- The last gear of a train in a swinging arm. It keeps a wheel motor upright, so it must match the train's fixed first gear: 23 teeth, module 1.25, 20°.
- Datum: its inner end face, on its axis.
- Meshes with a 17-tooth brass idler 25 mm away, whose teeth lie from 5.9 to 13.1 mm.
- Turns in two bearings, 25 x 32 x 4 mm, at 0 to 4 and 16.5 to 20.5 mm. Loose spacers may fill the gaps beside the teeth.
- At 20.5 mm it carries the motor's plate: a 9.98 mm pilot 3 mm long, four M3 screws on an 18 mm circle that come through from the inner end, and a 3 mm dowel at 9 mm radius, midway between two screws, that stands out 5 mm. The middle of a tooth must lie in line with the dowel, or the motor leans.
- A cap's 10.08 mm pilot presses 6 mm into the inner end.
- Torque: 2.7 N m, 5.5 at peak.
- Room for the teeth: 33.2 mm across, from 5.1 to 13.9 mm.
- Greased; 20 a year.

The fixed gear settles the teeth: 23 at module 1.25, with a pitch diameter of 28.75 mm. At peak the tooth force is 5.5 N m / 14.4 mm = 383 N. Over the idler's 7.2 mm that bends the tooth by about 130 MPa, which 7075 carries easily.

Blank, necks and bore are turned from bar, and the teeth are hobbed. The gear is 8 mm wide, so the idler stays fully in mesh if it floats.

Both necks are 25.01 mm, a light press in the bearings. That is below the tooth roots at 25.6 mm, so the hob runs out freely. It leaves no shoulder, which is why spacers stop the rings.

A 10 mm bore runs right through and takes the plate's pilot at one end and the cap's at the other. The four screw holes are 3.2 mm. The dowel's hole is 3.1 mm, because the dowel only sets the angle and must not fight the pilot.

CAD program (CadQuery, mm):

```python
"""Planet gear."""

import math
import cadquery as cq

M3_CLOSE = 3.2
JOURNAL_GRIP = 0.01
BREAK, SEAT_LEAD = 0.5, 0.3  # chamfers on turned ends and seats
ARM_BEARING = (25, 32, 4, 27.4)  # 6705
ARM_U = 34
MODULE = 1.25
SUN_TEETH = 23
BACKLASH = 0.1
GEAR_U = 44
GEAR_W = 8
DISC_T = 4.5
OUTER_SEAT_U = 55
PLANET_U, PLANET_BORE, PLANET_PCD = (ARM_U + DISC_T, OUTER_SEAT_U + ARM_BEARING[2]), 10, 18
PLATE_DOWEL_L, PLATE_DOWEL_HOLE = 10, 3.1  # the pilot centres the plate, and the dowel only clocks it


def polar(r, angle):
    return r * math.cos(math.radians(angle)), r * math.sin(math.radians(angle))


def teeth(count, start, width, module=MODULE, backlash=BACKLASH):
    """Involute teeth of 20 degrees, the first on +x."""
    pitch, pressure = module * count / 2, math.radians(20)
    base, tip, root = pitch * math.cos(pressure), tip_d(count, module) / 2, pitch - 1.25 * module
    flank = max(base, root + 0.3 * module)

    def involute(r):
        angle = math.acos(base / r)
        return math.tan(angle) - angle

    radii = [flank + (tip - flank) * k / 4 for k in range(5)]
    thickness = math.pi / 2 - backlash / module
    halves = [math.degrees(thickness / count + involute(pitch) - involute(r)) for r in radii]
    foot = halves[0] + math.degrees(0.15 * module / root)
    step = 360 / count
    wheel = cq.Workplane("XY", origin=(0, 0, start)).moveTo(*polar(root, -foot))
    for k in range(count):
        middle = 360 * k / count
        rising = [polar(r, middle - half) for r, half in zip(radii, halves)]
        falling = [polar(r, middle + half) for r, half in zip(radii, halves)][::-1]
        wheel = (
            wheel.lineTo(*rising[0])
            .spline(rising[1:], includeCurrent=True)
            .threePointArc(polar(tip, middle), falling[0])
            .spline(falling[1:], includeCurrent=True)
            .lineTo(*polar(root, middle + foot))
            .threePointArc(polar(root, middle + step / 2), polar(root, middle + step - foot))
        )
    return wheel.close().extrude(width)


def tip_d(count, module=MODULE):
    return module * (count + 2)


NECK_D = ARM_BEARING[0] + JOURNAL_GRIP
PLANET_TEETH_Z, PLANET_L = GEAR_U - PLANET_U[0], PLANET_U[1] - PLANET_U[0]


def make_planet_gear():
    return (
        cq.Workplane("XY")
        .circle(NECK_D / 2)
        .extrude(PLANET_L)
        .faces("<Z or >Z")
        .edges()
        .chamfer(BREAK)
        .union(teeth(SUN_TEETH, PLANET_TEETH_Z, GEAR_W))
        .faces(">Z")
        .workplane(origin=(0, 0, 0))
        .hole(PLANET_BORE)
        .faces("<Z or >Z")
        .edges(cq.selectors.RadiusNthSelector(0))
        .chamfer(SEAT_LEAD)
        .faces(">Z")
        .workplane(origin=(0, 0, 0))
        .polarArray(PLANET_PCD / 2, 45, 360, 4)
        .hole(M3_CLOSE)
        .faces(">Z")
        .workplane(origin=(0, 0, 0))
        .moveTo(PLANET_PCD / 2, 0)
        .hole(PLATE_DOWEL_HOLE, PLATE_DOWEL_L / 2 + 1)
    )


result = make_planet_gear()
```
